This deck carries the drives, battery and controls of a 2.3 kg robot, five a year. Screw places, M3 unless marked, run from the midpoint between the wheels as x/y, ahead and left: below, motor mounts at ±57 and ±93/±49 and ±61 and a nose bracket at 103.5/±18; above, posts (M4) at −24.5 and 107.5/±66.5, side rails (M4) at −12.5 and 44.5/±69, end rails at −92.5/±30 and 101.5/45, a board holder at 49/−51.5 and −7.8/52, a fuse block at 64/11.5 and 48.5, a battery taped on at x −61, and a converter at 64.5 and 101.5/−53.5 and −0.5, its front pair on the 1.5 mm front rail. A magnet plate's ears, 12 × 1.5 mm, lie under that rail at y ±18 back to x 99; motor leads pass down at −11/±34 and the nose's leads at 87/32, a 3.6 mm cable tie at −23/45 binds two 2.6 mm power leads to the deck to keep them off the wheels, the wheels turn outside y ±85, and a 350 N knock pulls 240 N on each nose bolt.

So many neighbours at different levels favour a print over cut sheet: PETG, laid flat with its bosses up. The plate is 210 × 156 × 5 mm, which leaves 7 mm to the wheels on each side.

The sixteen motor-mount holes are countersunk from above, because the side rails and the battery's tape lie over some of them. Two bosses, 8 mm across and 1.5 mm high, bring the converter's rear screws level with the pair on the rail. Recesses 1.5 mm deep take the magnet plate's ears flush, so the front rail still lies flat, and they open into slots at the front edge.

Screws into the deck itself get melted-in inserts. The nose bolts pass right through, since 240 N should press on the deck and not pull an insert out. Two 24 × 9 mm slots and a 12 mm hole pass the leads, with 0.75 mm chamfers on both rims. The stress in a knock is estimated at 23 MPa against 35 and needs a test.

CAD program (CadQuery, mm):

```python
"""Lower deck."""

import cadquery as cq

M3_CLEAR = 3.4
M4_CLEAR = 4.5
M3_INSERT = 4
M3_SINK = 6.8
CABLE_EDGE = 0.75
WHEELBASE = 150
CORNERS = [("front right", 1, -1, -8), ("rear right", -1, -1, 55), ("rear left", -1, 1, 125), ("front left", 1, 1, 188)]
MOUNT_WALL = 5
MOUNT_SCREWS = [(x, depth) for x in (-18, 18) for depth in (12, 24)]
DECK_REAR, DECK_FRONT, DECK_W, DECK_T = -97, 113, 156, 5
MOTOR_Y = DECK_W / 2 - MOUNT_WALL
FRONT_POST_X = 107.5
REAR_POST_X = -24.5
POST_Y = 66.5
FRONT_POSTS = [(FRONT_POST_X, s * POST_Y) for s in (-1, 1)]
REAR_POSTS = [(REAR_POST_X, s * POST_Y) for s in (-1, 1)]
ANGLE_T = 1.5
RAIL_SCREW_X = (-12.5, 44.5)
RAIL_SCREW_IN = 10.5
RAIL_EDGE = DECK_W / 2 + ANGLE_T
RAIL_SCREWS = [(x, s * (RAIL_EDGE - RAIL_SCREW_IN)) for s in (-1, 1) for x in RAIL_SCREW_X]
REAR_RAIL_SCREWS = [(-92.5, -30), (-92.5, 30)]
FRONT_RAIL_SCREW = (101.5, 45)
LOOM_SLOT_X, LOOM_SLOT_Y, LOOM_SLOT = -11, 34, (24, 9)
NOSE_WIRE_HOLE, NOSE_WIRE_HOLE_D = (87, 32), 12
NOSE_FACE = 111.5
NOSE_BOLT_X = 103.5
NOSE_BOLT_Y = 18
NOSE_SCREWS = [(NOSE_BOLT_X, -NOSE_BOLT_Y), (NOSE_BOLT_X, NOSE_BOLT_Y)]
STRAP_T = 1.5
STRAP_R = 1.5
EAR_W = 12
EAR_END = 99
STRAP_PLAY = 0.3
MEGA_AT = (52, -45)
MEGA_W = 53.3
HOLDER_EARS = [(-6.5, 3), (97, MEGA_W + 6.5)]
CONVERTER_AT = (83, -27)
CONVERTER_HOLES = [(x, y) for x in (-18.5, 18.5) for y in (-26.5, 26.5)]
CONVERTER_SCREWS = [(CONVERTER_AT[0] + x, CONVERTER_AT[1] + y) for x, y in CONVERTER_HOLES]
FUSE_BLOCK_AT = (64, 30)
FUSE_BLOCK_HOLES = [(0, -18.5), (0, 18.5)]
FUSE_BLOCK_SCREWS = [(FUSE_BLOCK_AT[0] + x, FUSE_BLOCK_AT[1] + y) for x, y in FUSE_BLOCK_HOLES]
TIE_LAND = 5.6
TIE_SLOT = (1.6, 4.4)
SHIELD_TIE_AT = (-23, 45)


def block(x0, x1, y0, y1, z0, z1):
    """A box between two corners."""
    return cq.Workplane("XY", origin=(x0, y0, z0)).box(x1 - x0, y1 - y0, z1 - z0, centered=False)


DECK_MOUNT_SCREWS = [(ahead * WHEELBASE / 2 + x, side * (MOTOR_Y - depth)) for _, ahead, side, _ in CORNERS for x, depth in MOUNT_SCREWS]
HOLDER_SCREWS = [(MEGA_AT[0] - v, MEGA_AT[1] + u) for u, v in HOLDER_EARS]
CONVERTER_BOSSES, CONVERTER_ON_RAIL = CONVERTER_SCREWS[:2], CONVERTER_SCREWS[2:]
LOWER_INSERTS = [*CONVERTER_ON_RAIL, FRONT_RAIL_SCREW, *REAR_RAIL_SCREWS, *HOLDER_SCREWS, *FUSE_BLOCK_SCREWS]
NOSE_SEAT = NOSE_FACE - STRAP_T


def ease_cable_holes(deck):
    """Chamfers both rims of the loom slots and the nose wire hole."""
    slot_x, slot_y = LOOM_SLOT[1] / 2 + 1, LOOM_SLOT_Y + LOOM_SLOT[0] / 2
    slots = cq.selectors.BoxSelector(
        (LOOM_SLOT_X - slot_x, -slot_y, -1), (LOOM_SLOT_X + slot_x, slot_y, DECK_T + 1)
    )
    x, y = NOSE_WIRE_HOLE
    wire_hole = cq.selectors.BoxSelector((x - 1, y - 1, -1), (x + 1, y + 1, DECK_T + 1))
    return deck.edges("not |Z").edges(slots + wire_hole).chamfer(CABLE_EDGE)


def tie_slots(deck, x, y):
    """A pair of slots for a cable tie."""
    pitch = TIE_LAND + TIE_SLOT[0]
    return deck.pushPoints([(x - pitch / 2, y), (x + pitch / 2, y)]).rect(*TIE_SLOT).cutThruAll()


deck = (
    cq.Workplane("XY")
    .moveTo((DECK_FRONT + DECK_REAR) / 2, 0)
    .rect(DECK_FRONT - DECK_REAR, DECK_W)
    .extrude(DECK_T)
    .edges("|Z")
    .fillet(0.8)
)
bosses = cq.Workplane("XY", origin=(0, 0, DECK_T)).pushPoints(CONVERTER_BOSSES).circle(8 / 2).extrude(ANGLE_T)
deck = (
    deck.union(bosses)
    .pushPoints(FRONT_POSTS + REAR_POSTS + RAIL_SCREWS)
    .circle(M4_CLEAR / 2)
    .cutThruAll()
    .pushPoints(LOWER_INSERTS + CONVERTER_BOSSES)
    .circle(M3_INSERT / 2)
    .cutThruAll()
    .pushPoints(NOSE_SCREWS)
    .circle(M3_CLEAR / 2)
    .cutThruAll()
)
for _, y in NOSE_SCREWS:  # the magnet plate's ears lie flush under the front rail
    sides = (y - EAR_W / 2 - STRAP_PLAY, y + EAR_W / 2 + STRAP_PLAY)
    deck = deck.cut(block(EAR_END - STRAP_PLAY, DECK_FRONT, *sides, DECK_T - STRAP_T, DECK_T))
    deck = deck.cut(block(NOSE_SEAT - STRAP_R, DECK_FRONT, *sides, 0, DECK_T))
deck = (
    deck.copyWorkplane(cq.Workplane("XY", origin=(0, 0, DECK_T)))
    .pushPoints(DECK_MOUNT_SCREWS)
    .cskHole(M3_CLEAR, M3_SINK, 90)
)
deck = tie_slots(deck, *SHIELD_TIE_AT)
deck = (
    deck.pushPoints([(LOOM_SLOT_X, -LOOM_SLOT_Y), (LOOM_SLOT_X, LOOM_SLOT_Y)])
    .slot2D(*LOOM_SLOT, 90)
    .cutThruAll()
    .pushPoints([NOSE_WIRE_HOLE])
    .circle(NOSE_WIRE_HOLE_D / 2)
    .cutThruAll()
)

result = ease_cable_holes(deck)
```
